A small fixed camera hangs below the right edge of an underwater rover's deck. I need the piece between deck and camera clamp, 20 a year, for salt water.

Measure from the deck's underside, midway between its two M5 countersunk screws, which are 22 mm apart fore and aft. The deck is 5 mm thick and the screws are 12 mm long, put in from above. There is no room to hold a loose nut below.

The clamp's foot is a flat, upright face 21 mm outboard, looking outward. It has M4 threads 25 and 51 mm down. The camera's axis runs fore and aft, 89 mm down and 8 mm inboard. Camera and clamp weigh little, but allow for a 200 N sideways knock on the camera. A frame upright begins 24 mm ahead of the datum.

A right angle is all that the job needs, so the hanger is one strip of 5 mm 5052, laser-cut and bent once at a 7.5 mm inside radius. This alloy takes the bend and the sea.

It is 44 mm wide, which leaves 2 mm to the upright. The top leg is 38 mm deep and lies under the deck. It has two 6.4 mm holes for M5 clinch nuts, so nobody has to hold a nut. The upright leg is 69 mm high, with two 4.5 mm holes for the clamp's screws, and ends 18 mm below the lower one.

The knock decides the thickness. It acts 86.5 mm below the middle of the top leg: 200 × 86.5 = 17,300 N mm. Across the nut holes 31.2 mm of width is left, so the stress is 17,300 / (31.2 × 5² / 6) = 133 MPa, under this alloy's yield of about 190. In 3 mm sheet it would be 370 MPa, and the hanger would bend.

CAD program (CadQuery, mm):

```python
"""Camera hanger, placed as on the rover: x forward, y to the left, z up. The brief's datum is at (156, -158, 317)."""

import cadquery as cq

THIN, SHEET, PLATE = 1.5, 3, 5
BEND_R = {THIN: 1.5, SHEET: 3, PLATE: 7.5}
CLEAR = {2.5: 2.9, 3: 3.4, 4: 4.5, 5: 5.5, 6: 6.6}
CLINCH = {5: (6.4, 8.7, 2), 6: (8.7, 11, 4)}  # hole, body, height
DECK_Z = 317
HANGER_X, HANGER_W, HANGER_Y, HANGER_Z, HANGER_BOLT_Z = 156, 44, -184, 248, (266, 292)
HANGER_HEAD = [(HANGER_X + x, -158) for x in (-11, 11)]

wall, top = HANGER_Y + PLATE, DECK_Z - PLATE
part = (
    cq.Workplane("YZ", origin=(HANGER_X, 0, 0))
    .polyline(
        [
            (HANGER_Y, HANGER_Z),
            (wall, HANGER_Z),
            (wall, top),
            (HANGER_Y + 38, top),
            (HANGER_Y + 38, DECK_Z),
            (HANGER_Y, DECK_Z),
        ]
    )
    .close()
    .extrude(HANGER_W / 2, both=True)
)
part = part.edges(cq.selectors.NearestToPointSelector((HANGER_X, wall, top))).fillet(BEND_R[PLATE])
part = part.edges(cq.selectors.NearestToPointSelector((HANGER_X, HANGER_Y, DECK_Z))).fillet(BEND_R[PLATE] + PLATE)

result = (
    part.copyWorkplane(cq.Workplane("XZ", origin=(0, HANGER_Y, 0)))
    .pushPoints([(HANGER_X, z) for z in HANGER_BOLT_Z])
    .hole(CLEAR[4], PLATE)
    .copyWorkplane(cq.Workplane("XY", origin=(0, 0, DECK_Z)))
    .pushPoints(HANGER_HEAD)
    .hole(CLINCH[5][0], PLATE)
)
```
